A gripper's head turns 180 degrees between two fixed stop screws. This piece sits on the head's side and strikes them. Distances in mm run rearward from its M2.5 fixing thread.

- Seat in the head: milled 5 wide, 4 deep, its floor 19 from the swivel axis. The head's hard coat then grows 0.0125 out of each face, which leaves the seat 4.975 wide. It ends 5.4 in front of the thread, with corners of R1.5, and is open at the rear from 2.6.
- Stop screws: M4, centred at 7.6 and 20.5 from the axis. They meet the piece on one flank at one end of the swing and on the other flank at the other end.
- A fixed plate stands at 10.6, and a fixed neck has an 18 mm radius.
- Nothing may stand out beyond the seat's depth except the screw's head.
- Force on the stop: 29 N at 8 bar, plus the blow at every swing.
- 400 a year.

The blow comes at every swing and the flank sets the end position, so wear matters more than strength. I choose O1 tool steel, milled, hardened and ground on the two flanks that strike, with a nickel finish.

It is a plain bar, 14.9 x 4.96 x 4 mm. The width, measured over the nickel, leaves 0.015 in the coated seat, so the seat's walls take the blow and the M2.5 screw only holds the bar down. The front corners are rounded to R1.5 like the seat's, which leaves 0.09 at the end.

The rear end reaches to 9.6, past the stop screws' centres and 1 mm short of the fixed plate. That leaves 5 mm of overhang between the seat's end and the stop screw. The steady load bends it with 29 x 5 = 145 N mm, or 9 MPa, so there is ample reserve for the blow.

The model, in FreeCAD:

```python
"""Stop dog. Lies in the head's side and reaches back under the stop screws; its screw hole is the origin."""

import FreeCAD as App
import Part
from FreeCAD import Vector

CROSS_Y = -18.6
SMALL_HOLE = 2.7
JAW_GAP = 0.1
DOG_W = 4.96
DOG_T = 4
DOG_FROM = -24
DOG_TO = -9
DOG_R = 1.5

dog = Part.makeBox(
    DOG_W,
    DOG_TO - DOG_FROM - JAW_GAP,
    DOG_T,
    Vector(-DOG_W / 2, DOG_FROM + JAW_GAP - CROSS_Y, 0),
)
corners = [e for e in dog.Edges if abs(e.CenterOfMass.z - DOG_T / 2) < 0.01 and e.CenterOfMass.y < 0]
dog = dog.makeFillet(DOG_R, corners)
dog = dog.cut(Part.makeCylinder(SMALL_HOLE / 2, DOG_T))

result = dog
Part.show(result)
```
